Two servos in step drive only the outer of two front links in each half of the robot's leg. Your part ties the inner link to it and keeps the pair square when the leg is pushed sideways.

Datum: midway along the links' 180 mm pivot distance, 13 mm ahead of the pivot line, centred between the links. The links' inner faces are 52 mm apart. Each has 3.2 mm holes at -20, 0 and +20 mm along its length.

A cover on the neighbouring block swings past: its corner sweeps a radius of 62.4 mm about one pivot, so it comes within 27.6 mm of the datum along the links.

In a hard landing up to 4.3 N m may pass from one link to the other. Keep it light, as it swings with every step. 16 a year.

An X in a frame is stiff against racking for little mass, and printing makes it without tooling. It is ABS, printed flat, so that the layers run along the bars.

The brace is 52 mm wide, to fill the space between the links, and 54 mm long. Its end thus lies 27 mm from the middle, just short of the cover's sweep.

It is fastened at the ±20 mm holes, the widest pair. Passing 4.3 N m over 40 mm puts about 108 N on each screw. The 2.3 mm pilot holes are 9 mm deep and run into the corners where the 5 mm diagonals meet the 5.5 mm rim, so the screws bite in the thickest part.

The body is 9 mm deep. A lip 1.5 mm high stands on the front of each end bar.

The model, in FreeCAD:

```python
"""Front brace."""

import math
import FreeCAD as App
import Part
from FreeCAD import Vector

PILOT = {2.2: 1.7, 2.9: 2.3}  # for thread-forming screws in ABS
PILOT_DEPTH = 9
LARGE_FACE = 26
FRONT_BRACE_H = 54
FRONT_BRACE_D = 9
FRONT_BRACE_SCREWS = 20
BRACE_RIM, BRACE_BAR, BRACE_LIP_W, BRACE_LIP_H = 5.5, 5, 3.5, 1.5


def cross_windows(w, h, bar, depth):
    """The four triangles that an X brace leaves open in a field of w by h."""
    angle = math.atan2(h, w)
    dx = bar / 2 / math.sin(angle)
    dy = bar / 2 / math.cos(angle)
    windows = []
    for side in (-1, 1):
        for points in (
            [(0, dy), (w / 2 - dx, h / 2), (dx - w / 2, h / 2)],
            [(dx, 0), (w / 2, dy - h / 2), (w / 2, h / 2 - dy)],
        ):
            corners = [Vector(side * x, side * y, -depth / 2) for x, y in points]
            face = Part.Face(Part.makePolygon(corners + corners[:1]))
            window = face.extrude(Vector(0, 0, depth))
            upright = [e for e in window.Edges if e.BoundBox.ZLength > depth / 2]
            windows.append(window.makeFillet(0.8, upright))
    return windows


height = FRONT_BRACE_H
depth = FRONT_BRACE_D
screws = FRONT_BRACE_SCREWS

piece = Part.makeBox(height, 2 * LARGE_FACE, depth, Vector(-height / 2, -LARGE_FACE, -depth / 2))
piece = piece.cut(cross_windows(height - 2 * BRACE_RIM, 2 * (LARGE_FACE - BRACE_RIM), BRACE_BAR, depth))

lips = [
    Part.makeBox(BRACE_LIP_W, 2 * LARGE_FACE, BRACE_LIP_H, Vector(x, -LARGE_FACE, depth / 2))
    for x in (-height / 2, height / 2 - BRACE_LIP_W)
]
piece = piece.fuse(lips).removeSplitter()

pilots = [
    Part.makeCylinder(PILOT[2.9] / 2, PILOT_DEPTH, Vector(x, side * LARGE_FACE, 0), Vector(0, -side, 0))
    for side in (-1, 1)
    for x in (-screws, screws)
]
piece = piece.cut(pilots)

result = piece
Part.show(result)
```
